Under a delta robot's base plate, this bracket holds the planetary reducer that swings one arm. Its datum is the face on which the reducer's flange seats, and the reducer's axis. The reducer has a 90 mm pilot, a 118 mm flange and eight M5 screws on a 109 mm circle. The plate's underside lies 90 mm above the axis. Two 12 mm gussets, 90 mm long, stand on the seat side, 68 mm either side of the axis, with M6 threads 30 and 70 mm below the plate. The arm's hub turns 27 mm in front of the seat, and a 6 mm gauge pin must reach it 64 mm below the axis and 11 mm to the left, seen from the motor. When an arm falls onto its stop with platform and pack behind it, about 16 kN presses down 61 mm in front of the seat. The room is 170 mm wide; 300 a year.

The hub's 27 mm sets the thickness: a 20 mm plate leaves it 7 mm of air. Ground 6061 tooling plate needs no facing, and one set-up mills the seat's bore, the bolt circle and the top edge, so the axis comes out parallel to the base plate.

The outline is a 75 mm radius below and a 150 mm wide block above. That leaves 7 mm of metal outside the gauge pin's hole, and covers both gussets.

Three M8 threads in the top edge carry the crash. The bracket tips about the gussets' far ends, so the screws see 16 × 151 / 100 = 24 kN, or 8 kN each even without help from the gussets' own screws. Two 6 mm dowels between them fix the place, so a bracket that has been taken off goes back where it was.

CAD program (build123d, mm):

```python
"""Drive bracket. z = 0 is the seat of the reducer's flange, y points up to the base plate."""

from math import cos, radians, sin, tan
from build123d import *

LEAD_IN = 0.5
CLEAR = {3: 3.4, 4: 4.5, 5: 5.5, 6: 6.6, 8: 9, 16: 17.5}
PITCH = {3: 0.5, 4: 0.7, 5: 0.8, 6: 1, 8: 1.25, 16: 2, 17: 1}
DOWEL_D, DOWEL_L = 6, 16
PIN_PRESS = 0.03
PLATE_Z = 90
BRACKET_R, BRACKET_T, BRACKET_TAP, REDUCER_TAP = 75, 20, 20, 14
BRACKET_SCREWS, BRACKET_DOWELS = (-50, 0, 50), (-25, 25)
GUSSET_X = 68
GUSSET_SCREWS = (30, 70)
ZERO_AT = (11, -64)
ZERO_PIN = 6
REDUCER_PILOT = 90
REDUCER_PCD = 109
CUT = Mode.SUBTRACT


def polar(radius, angle):
    return radius * cos(radians(angle)), radius * sin(radians(angle))


def circle_of(pcd, count, first=0):
    return [polar(pcd / 2, first + 360 * k / count) for k in range(count)]


def level(points, z):
    return [(x, y, z) for x, y in points]


def facing(point, way):
    return Plane(point, z_dir=way).location


def turned(points):
    """A half section (radius, z), turned about Z."""
    with BuildPart() as solid:
        with BuildSketch(Plane.XZ):
            with BuildLine():
                Polyline(*points, close=True)
            make_face()
        revolve(axis=Axis.Z)
    return solid.part


def holes(points, way, d, depth, lead=0, point=False):
    """Holes that enter at the points and run along way; lead chamfers the mouth, point leaves a 140 degree drill point."""
    mouth = [(d / 2 + lead, 0), (d / 2, lead)] if lead else [(d / 2, 0)]
    tool = turned([(0, 0), *mouth, (d / 2, depth), (0, depth + point * d / 2 * tan(radians(20)))])
    return [facing(p, way) * tool for p in points]


def tapped(points, way, d, depth):
    """Blind tapped holes: the thread at its major diameter, the core hole three pitches deeper."""
    core = (d - PITCH[d]) / 2
    end = depth + 3 * PITCH[d]
    tool = turned([(0, 0), (d / 2, 0), (d / 2, depth), (core, depth), (core, end), (0, end + core * tan(radians(20)))])
    return [facing(p, way) * tool for p in points]


NY = (0, -1, 0)
NZ = (0, 0, -1)
REDUCER_SCREWS = circle_of(REDUCER_PCD, 8, 22.5)
BRACKET_GUSSET_SCREWS = [(s * GUSSET_X, PLATE_Z - y) for s in (-1, 1) for y in GUSSET_SCREWS]
BRACKET_ZERO = (-ZERO_AT[0], ZERO_AT[1])

with BuildPart() as bracket:
    with BuildSketch():
        Circle(BRACKET_R)
        Rectangle(2 * BRACKET_R, PLATE_Z, align=(Align.CENTER, Align.MIN))
    extrude(amount=-BRACKET_T)
    add(holes([(0, 0, 0)], NZ, REDUCER_PILOT, BRACKET_T, LEAD_IN), mode=CUT)
    add(tapped(level(REDUCER_SCREWS, 0), NZ, 5, REDUCER_TAP) + holes(level(BRACKET_GUSSET_SCREWS, 0), NZ, CLEAR[6], BRACKET_T), mode=CUT)
    add(holes([(*BRACKET_ZERO, 0)], NZ, ZERO_PIN, BRACKET_T), mode=CUT)
    add(tapped([(x, PLATE_Z, -BRACKET_T / 2) for x in BRACKET_SCREWS], NY, 8, BRACKET_TAP), mode=CUT)
    add(holes([(x, PLATE_Z, -BRACKET_T / 2) for x in BRACKET_DOWELS], NY, DOWEL_D - PIN_PRESS, DOWEL_L / 2 + 2, point=True), mode=CUT)

result = bracket.part
```
